When our robot drives over a step, the edge pushes the lower run of its chain track upward. A plastic slide backs the chain there, and I need the piece that holds the slide at its height.

The slide is 276 mm long, 20 wide and 10 thick, with rounded ends that must stay free. Its back has to lie 40 mm below the flat underside of a painted steel box. From the middle, the box has M5 threads at −100, 0 and 100 mm, and the slide has matching screw holes with sunk heads. Screws 50 mm long are available. If the robot balances on an edge, one spot sees 525 N; double that for shocks. The chain presses through two rows of link plates, centred 5.5 mm to either side of the slide's middle. The slide must be backed over its full width, with nothing standing out beside it. Wet and muddy. 40 a year.

The gap to fill is 40 mm high and 20 wide, and rectangular aluminium tube comes close to that as stock. Sawing it to length and drilling it leaves almost no work. A solid bar would weigh more than three times as much and carry nothing extra that matters.

Loads go up to the box through the two side walls, each 2 mm thick. If the slide spreads a blow over 20 mm, 1,050 N acts on 2 × 2 × 20 = 80 mm², which is 13 MPa. The lower wall has more to bear, because the link plates press 3.5 mm inside the middles of the side walls. Half the blow on each side bends it with 525 × 3.5 = 1,840 N mm. A strip of it 20 mm long has a section modulus of 20 × 2² / 6 = 13.3 mm³, so it sees 138 MPa, and 190 MPa where a screw hole takes 5.5 mm out of the strip. 6061-T6 yields at about 240 MPa, so the tube must be of that alloy and temper.

I cut it to 260 mm, 8 mm short of the slide at each end, so the chain can bend round the rounded ends without touching it. Three 5.5 mm holes go through both walls. The same long screws then hold slide and rail to the box, and a worn slide is changed by opening the chain, which covers their heads, and undoing three of them. Powder coating protects the surface.

CAD program (build123d, mm):

```python
"""Slide rail. Carries a guide strip under the side box, where the edge of a step bears on the track.
Drawn about its own middle, with z down: the underside of the box lies at z = -20, and the back of the slide at z = 20."""

from build123d import *

CLEAR = {3: 3.4, 4: 4.5, 5: 5.5, 6: 6.6, 8: 9, 10: 11}


def grid(xs, ys):
    return [(x, y) for x in xs for y in ys]


GUIDE_W = 20
GUIDE_SCREWS = (-100, 0, 100)
RAIL_L, RAIL_H, RAIL_WALL = 260, 40, 2  # backs the lower run


def wall_holes(diameter, places, depth):
    """Holes that reach no further than the depth to either side of each place."""
    with Locations(*places):
        Cylinder(diameter / 2, 2 * depth, mode=Mode.SUBTRACT)


with BuildPart() as rail:
    with BuildSketch(Plane.YZ):
        Rectangle(GUIDE_W, RAIL_H)
        Rectangle(GUIDE_W - 2 * RAIL_WALL, RAIL_H - 2 * RAIL_WALL, mode=Mode.SUBTRACT)
    extrude(amount=RAIL_L / 2, both=True)
    wall_holes(CLEAR[5], grid(GUIDE_SCREWS, (0,)), RAIL_H)

result = rail.part
```
